The nose of a two-wheel robot rests on one roller that can't swivel. It rolls at up to 0.3 m/s and slides sideways when the robot turns. Design that roller; 60,000 a year.

Datum: the middle of its axis, which lies across the robot, 6.3 mm above the floor. Two acetal cheeks hold it. Their inner faces are 11.9 mm either side of the middle and they are 2.2 mm thick. Each has a 3.1 mm eye, open below through a 2.55 mm throat, so the roller snaps in without tools.

A wall stands 2 mm behind the axis and arches over the roller. Its edge is 6.5 mm above the axis in the middle and falls to 1.9 mm above it at the cheeks. Take 2 N on the roller, 8 N while a hand loads the batteries, on tables and paper with some dust and hair.

It has to roll ahead, slide sideways with little drag and fit under an arch that is low at the cheeks. That calls for a spindle: 12.6 mm across in the middle, to reach the floor, and 4.4 mm at its ends. On a flat floor only the middle touches.

Acetal slides well and lets the pins snap in without a separate axle. The pins are 2.8 mm across, with 0.3 mm of play in the eyes, and pass the throat with 0.25 mm of interference. They end 15 mm from the middle, 0.9 mm outside the cheeks. The body stops 0.2 mm short of each cheek.

A solid spindle would be a 12.6 mm lump of plastic and would sink as it cools. Four pockets, 2.4 mm wide, enter from each end, and cores that reach only 4.1 mm from the axis run on to meet in the middle. The skin stays closed for 4.3 mm either side of the middle, so the running surface is whole.

The mould draws along the axis and parts at the middle plane.

The model, in CadQuery:

```python
"""Caster roller, drawn on end: its axis lies along z, with the middle at the origin."""

import math
import cadquery as cq

DRAFT = 1
LEAN = math.tan(math.radians(DRAFT))
ROLLER_R = 6.3
ROLLER_PROFILE = ((0, ROLLER_R), (2, 6), (4, 5.15), (6, 3.9), (8, 2.9), (10, 2.35), (11.7, 2.2))  # from the middle, radius
ROLLER_PIN_D, ROLLER_L = 2.8, 30
POCKET_W, POCKET_FROM = 2.4, 4.3
POCKET_FLOOR_W, POCKET_FLOOR_R, POCKET_KNEE_R = 1.8, 2.3, 3  # the pockets run out at the neck
POCKET_CORE_R = 4.1  # cores take the lump out of the middle


def pocket_outline(z, reach):
    half = [(POCKET_FLOOR_R, POCKET_FLOOR_W / 2), (POCKET_KNEE_R, POCKET_W / 2), (reach, POCKET_W / 2)]
    return cq.Workplane("XY", origin=(0, 0, z)).polyline([(r, -w) for r, w in half] + half[::-1]).close()


end, end_r = ROLLER_PROFILE[-1]
tip, pin = ROLLER_L / 2, ROLLER_PIN_D / 2
roller = (
    cq.Workplane("XZ")
    .moveTo(0, 0)
    .lineTo(ROLLER_R, 0)
    .spline([(r, z) for z, r in ROLLER_PROFILE[1:]], tangents=[(-LEAN, 1), (-0.05, 1)], includeCurrent=True)
    .lineTo(pin, end)
    .lineTo(pin, tip - 0.3)
    .lineTo(pin - 0.3, tip)
    .lineTo(0, tip)
    .close()
    .revolve(360, (0, 0, 0), (0, 1, 0))
)

# each pocket narrows toward its floor, and runs on to the middle as a core
pocket = pocket_outline(POCKET_FROM, ROLLER_R).extrude(end - POCKET_FROM, taper=-DRAFT)
core_top = pocket_outline(POCKET_FROM, POCKET_CORE_R).val()
core_middle = pocket_outline(0, POCKET_CORE_R).offset2D(-POCKET_FROM * LEAN, "intersection").val()
core = cq.Workplane(obj=cq.Solid.makeLoft([core_top, core_middle]))
for angle in (0, 90, 180, 270):
    for tool in (pocket, core):
        roller = roller.cut(tool.rotate((0, 0, 0), (0, 0, 1), angle))

result = roller.mirror("XY", union=True)
```
